Each suction pad of the lifter hangs from a holder that slides along a crossarm. The crossarm is a 60 mm square tube with 8 mm corners; its centre is your datum, with y along it.

The pad's stem runs vertically, 52 mm to one side. It slides in two plastic bushes with 25 mm shanks, 25 mm long, and 38 mm flanges. The faces under those flanges must lie at z -54 and z 39.5, because springs bear there. On the opposite side, a hand lever with an M10 x 20 stud presses on the tube.

The stem pulls down with up to 1.3 kN. People slide the holder by hand several times a day, so it must not jam. Indoors, oily. Six per lifter, 1,200 a year.

A square sleeve, a long boss and a clamp boss in one light piece: that suits a casting, and 1,200 a year pays for a metal die. A356 fills it well.

The die parts across the middle of the sleeve, which is 78 mm square there and tapers by 2° to each end. The bore is broached to 61 mm, so it is straight and has 0.5 mm on each side of the tube. The 72 mm length guides it. Walls are 8.5 mm in the middle and 7.2 mm at the ends. Taken as a cantilever from the tube's flat, the roof sees 1300 x 30 Nmm on 629 mm³, about 62 MPa.

The stem's boss is 38 mm across and 93.5 mm high, reamed to 25 mm for both bushes in one line. Its 46 mm end rings support the bushes' flanges fully. On the far side, a 22 mm boss gives the lever's M10 thread 13.5 mm of length.

The part in CadQuery (millimetres):

```python
"""Pad holder."""

import math
import cadquery as cq

STEM_OFF = 52
HOLDER, HOLDER_L, HOLDER_R, HOLDER_BORE, HOLDER_BORE_R, DIE_DRAFT = 78, 72, 10, 61, 6, 2
BOSS_D, BOSS_LOW, BOSS_HIGH, BOSS_RING_D, BOSS_RING_H, BOSS_RIB = 38, -54, 39.5, 46, 10, 7
LEVER_BOSS_D, LEVER_BOSS_X = 22, 44
STEM_BUSH_D = 25


def rounded_square(side, radius):
    return cq.Sketch().rect(side, side).vertices().fillet(radius)


def holder_body():
    """The holder's outside, parted on y = 0."""
    rise = BOSS_RING_D / 2 * math.tan(math.radians(DIE_DRAFT))
    body = (
        cq.Workplane("XZ")
        .placeSketch(rounded_square(HOLDER, HOLDER_R))
        .extrude(HOLDER_L / 2, both=True, taper=DIE_DRAFT)
    )
    boss = (
        cq.Workplane("XY", origin=(-STEM_OFF, 0, BOSS_LOW))
        .circle(BOSS_D / 2)
        .extrude(BOSS_HIGH - BOSS_LOW)
    )
    body = body.union(boss)
    for low, foot, head in (
        (BOSS_LOW, 0, rise),
        ((BOSS_LOW + BOSS_HIGH - BOSS_RING_H) / 2, rise, rise),
        (BOSS_HIGH - BOSS_RING_H, rise, 0),
    ):
        band = (
            cq.Workplane("XZ", origin=(-STEM_OFF, 0, 0))
            .polyline([
                (0, low),
                (BOSS_RING_D / 2, low + foot),
                (BOSS_RING_D / 2, low + BOSS_RING_H - head),
                (0, low + BOSS_RING_H),
            ])
            .close()
            .revolve(360, (0, 0, 0), (0, 1, 0))
        )
        body = body.union(band)
    rib = (
        cq.Workplane("XY", origin=(-STEM_OFF - BOSS_D / 2, 0, BOSS_LOW + 1))
        .circle(BOSS_RIB / 2)
        .extrude(BOSS_HIGH - BOSS_LOW - 2)
    )
    lever_boss = (
        cq.Workplane("YZ", origin=(LEVER_BOSS_X, 0, 0))
        .circle(LEVER_BOSS_D / 2)
        .extrude(-10)
    )
    return body.union(rib).union(lever_boss)


holder_bore = (
    cq.Workplane("XZ")
    .placeSketch(rounded_square(HOLDER_BORE, HOLDER_BORE_R))
    .extrude(HOLDER_L, both=True)
)
stem_bore = (
    cq.Workplane("XY", origin=(-STEM_OFF, 0, BOSS_HIGH))
    .circle(STEM_BUSH_D / 2)
    .extrude(BOSS_LOW - BOSS_HIGH)
)
lever_bore = cq.Workplane("YZ", origin=(LEVER_BOSS_X, 0, 0)).circle(10 / 2).extrude(-15)

result = holder_body().cut(holder_bore).cut(stem_bore).cut(lever_bore)
```
